Eighteen suction cups on a carton gripper need one carrier that also shares out the vacuum. 1,000 are made a year.

- Cups hang on M12 stems in six columns 70 mm apart and three rows 95 mm apart. Each stem is clamped through the carrier between 16 mm sealing rings. Its side port lies 7.5 mm above the carrier's lower face.
- Eight hollow M12 posts hold the carrier from above and bring the vacuum. They stand in the four inner columns, 34 mm either side of the middle row, with side ports 2.5 mm below the carrier's upper face.
- Stems and posts are necked to 10.2 mm at their side ports.
- A flat 3 mm lid will be glued on top.
- Each cup pulls with up to 69 N at -70 kPa.
- The smallest carton is 400 × 300 mm; nothing may stick out past it.
- Hands and cartons touch the lower edge.

Eighteen hoses would be eighteen things to snag, so the vacuum runs inside the plate. Channels 8 wide and 5 deep are milled into its upper face: three lengthwise, one above each row of cups, and four crosswise through the inner columns. The posts stand on the crosswise ones, so each post feeds the whole net. Where a channel passes a stem's neck, about 11 of its 40 mm² stay open, and the crossing channels share the flow.

Plate of 10 mm leaves a 5 mm floor under the channels, and puts both kinds of side port at mid-depth. Aluminium 6061-T6 keeps it light. The outline, 386 × 226 with 8 mm corners, is laser-cut and stays inside the smallest carton.

All 26 holes are 12.5 mm. The play round each neck lets air pass from port to channel, and the sealing rings close the hole outside. The lower edge is broken by 0.5 mm for hands and cardboard.

The part in CadQuery (millimetres):

```python
"""Cup plate."""

import cadquery as cq

EDGE_BREAK = 0.5  # on cut edges that a hand meets
CUP_PLATE_SIZE = (386, 226, 10)
CHANNEL_W = 8
CHANNEL_DEPTH = 5
CUP_COLUMNS, CUP_ROWS = [-175, -105, -35, 35, 105, 175], [-95, 0, 95]
GALLERY_Y = 34
STEM_THREAD = 12

CUPS = [(x, y) for x in CUP_COLUMNS for y in CUP_ROWS]
POSTS = [(x, y) for x in CUP_COLUMNS[1:-1] for y in (-GALLERY_Y, GALLERY_Y)]

plate = (
    cq.Workplane("XY")
    .rect(*CUP_PLATE_SIZE[:2])
    .extrude(-CUP_PLATE_SIZE[2])
    .edges("|Z")
    .fillet(8)
    .faces("<Z")
    .edges()
    .chamfer(EDGE_BREAK)
)

# Channels along the rows, then along the inner columns
plate = (
    plate.pushPoints([(0, y) for y in CUP_ROWS])
    .slot2D(CUP_COLUMNS[-1] - CUP_COLUMNS[0] + CHANNEL_W, CHANNEL_W)
    .cutBlind(-CHANNEL_DEPTH)
    .pushPoints([(x, 0) for x in CUP_COLUMNS[1:-1]])
    .slot2D(CUP_ROWS[-1] - CUP_ROWS[0] + CHANNEL_W, CHANNEL_W, 90)
    .cutBlind(-CHANNEL_DEPTH)
)

plate = plate.pushPoints(CUPS + POSTS).hole(STEM_THREAD + 0.5)

result = plate
```
